One hand lifts, opens and pours a flagon by this handle, which also carries the lid's hinge. Measure from the rim plane and the jug's axis, rearward.

- **Brass body:** two flat vertical recesses, 22.6 high × 16.6 mm wide with round ends, 38.6 and 47 mm back, centred 22 and 160 mm below the rim. The body is about 87 mm across between them.
- **Hinge axis:** 63 mm back, 9 mm above. The lid's knuckle is 7 mm wide and 10 mm across.
- **Pin:** 15 mm long, 3.9 mm thick, stepping to 2.4 mm at 3.65 mm from mid-width. Its flush 90° heads are 5.8 and 3.6 mm.
- **Stop:** at 95° the thumbpiece's 4.5 mm radius scroll, centred 95 mm back and 8 mm below the rim, must land on the handle.

Loads are 32 N lifting, 112 mm back, and 100 N from the thumb at the stop. Give fingers 30 mm over a 75 mm width. Reach 150 mm back at most. Yearly need: 1,500.

An ear-shaped strap puts its shoulder under the scroll and then slants in toward the body. It leaves 40 mm at the little finger and ends about 125 mm behind the axis. The section is oval, about 21 × 8.5 mm at its broadest, and comfortable in the fist.

I cast it in brass CC754S, which solders to the body, in a gravity die parted on the middle plane. Near the upper pad the oval is about 12.9 × 7.35 mm, and its section modulus about 68 mm³. Ignoring the lower joint, lifting gives at most 32 × 112 / 68 = 53 MPa and the thumb 100 × 52 / 68 = 76 MPa, against a yield of about 120 MPa.

The 22 × 16 mm pads are faced flat for solder. The hinge block is slotted 7.3 mm wide, for 0.15 mm of play each side, and leaves cheeks of 3.85 mm. They are drilled in line, 4 mm and 2.5 mm, so the pin's step bears on the second cheek.

CAD program (CadQuery, mm):

```python
"""Handle."""

import math

import cadquery as cq

SEAM = 0.1  # room for solder between machined faces; the tin goes on after soldering
DRAFT = 2
SECTIONS = 25
PAD_W, PAD_L = 16, 22  # the handle's pads
SEATS = [(38.6, -22), (47, -160)]  # (y, z) of the flat recesses that take them: in the collar, and in a boss on the flutes
PIN_Y, PIN_Z = 63, 9
HINGE_BORE = 4
HINGE_SINK = 6
RIVET_BORE = 2.5
RIVET_HEAD = 3.6
KNUCKLE_R, KNUCKLE_W, KNUCKLE_PLAY, KNUCKLE_ROOM = 5, 7, 0.15, 1.2
SLOT_W = KNUCKLE_W + 2 * KNUCKLE_PLAY
THUMB_W = 15
HANDLE_PATH = [(35, -24), (50, -15.5), (70, -11), (92, -15.4), (112, -25), (121, -45), (112, -72), (88, -102), (64, -132), (52.5, -159), (60, -177)]
STRAP = [(13, 8), (16, 7), (21, 8.5), (17.5, 7), (11, 5), (10, 5)]  # width, thickness; evenly spaced from head to tail, broadest in the fist
TAIL_R = 5
PAD_T, PAD_RIM, PAD_BEVEL = 4.5, 1.5, 60
HEAD_FOOT = [(55, -13), (69, -11)]  # where the hinge block meets the strap


def pad(y, z):
    """The outline of a handle pad, facing backward."""
    plane = cq.Plane(origin=(0, y, z), xDir=(0, 0, 1), normal=(0, 1, 0))
    return cq.Workplane(plane).slot2D(PAD_L, PAD_W)


def eased(rows):
    """Sections for a loft: the share of its length, and the two sizes on a smooth curve through evenly spaced rows."""
    long = 1000  # so long that the sizes hardly add to the curve's length
    curve = cq.Edge.makeSpline([cq.Vector(long * i / (len(rows) - 1), *row) for i, row in enumerate(rows)])
    return [(share, *curve.positionAt(share).toTuple()[1:]) for share in (i / (SECTIONS - 1) for i in range(SECTIONS))]


def hinge_block():
    front, back = (PIN_Y - KNUCKLE_R, PIN_Z), (PIN_Y + KNUCKLE_R, PIN_Z)
    profile = (
        cq.Workplane("YZ")
        .moveTo(*front)
        .lineTo(*HEAD_FOOT[0])
        .lineTo(*HEAD_FOOT[1])
        .lineTo(*back)
        .threePointArc((PIN_Y, PIN_Z + KNUCKLE_R), front)
        .close()
        .val()
    )
    inset = THUMB_W / 2 * math.tan(math.radians(DRAFT))
    end = profile.offset2D(-inset, "intersection")[0]
    right, left = (
        cq.Solid.makeLoft([profile, end.translate(cq.Vector(side * THUMB_W / 2, 0, 0))], True)
        for side in (1, -1)
    )
    return cq.Workplane(obj=right).union(cq.Workplane(obj=left))


def handle_casting():
    path = cq.Edge.makeSpline([cq.Vector(0, y, z) for y, z in HANDLE_PATH])
    strap = cq.Solid.makeLoft(
        [
            cq.Wire.makeEllipse(
                width / 2, thickness / 2, path.positionAt(share), path.tangentAt(share), cq.Vector(1, 0, 0)
            )
            for share, width, thickness in eased(STRAP)
        ]
    )
    waste = (
        cq.Workplane("XZ", origin=(0, SEATS[0][0] + PAD_RIM / 2, HANDLE_PATH[0][1]))
        .rect(2 * PAD_L, 2 * PAD_L)
        .extrude(PAD_L)
    )
    casting = (
        cq.Workplane(obj=strap)
        .cut(waste)
        .union(cq.Workplane("XY", origin=(0, *HANDLE_PATH[-1])).sphere(TAIL_R))
        .union(hinge_block())
    )
    bevel_t = PAD_T - PAD_RIM
    inset = bevel_t * math.tan(math.radians(PAD_BEVEL))
    for y, z in SEATS:
        rim = pad(y + SEAM, z).extrude(PAD_RIM)
        bevel = (
            pad(y + SEAM + PAD_RIM, z)
            .workplane(offset=bevel_t)
            .slot2D(PAD_L - 2 * inset, PAD_W - 2 * inset)
            .loft(ruled=True)
        )
        casting = casting.union(rim).union(bevel)
    return casting


handle = handle_casting().cut(
    cq.Workplane("XY", origin=(0, PIN_Y, PIN_Z)).box(SLOT_W, 4 * KNUCKLE_R, 2 * (KNUCKLE_R + KNUCKLE_ROOM))
)
for side, bore, sink in ((1, HINGE_BORE, HINGE_SINK), (-1, RIVET_BORE, RIVET_HEAD)):
    cheek = cq.Plane(origin=(side * THUMB_W / 2, PIN_Y, PIN_Z), xDir=(0, 1, 0), normal=(side, 0, 0))
    handle = handle.copyWorkplane(cq.Workplane(cheek)).cskHole(bore, sink, 90, depth=THUMB_W / 2)

result = handle
```
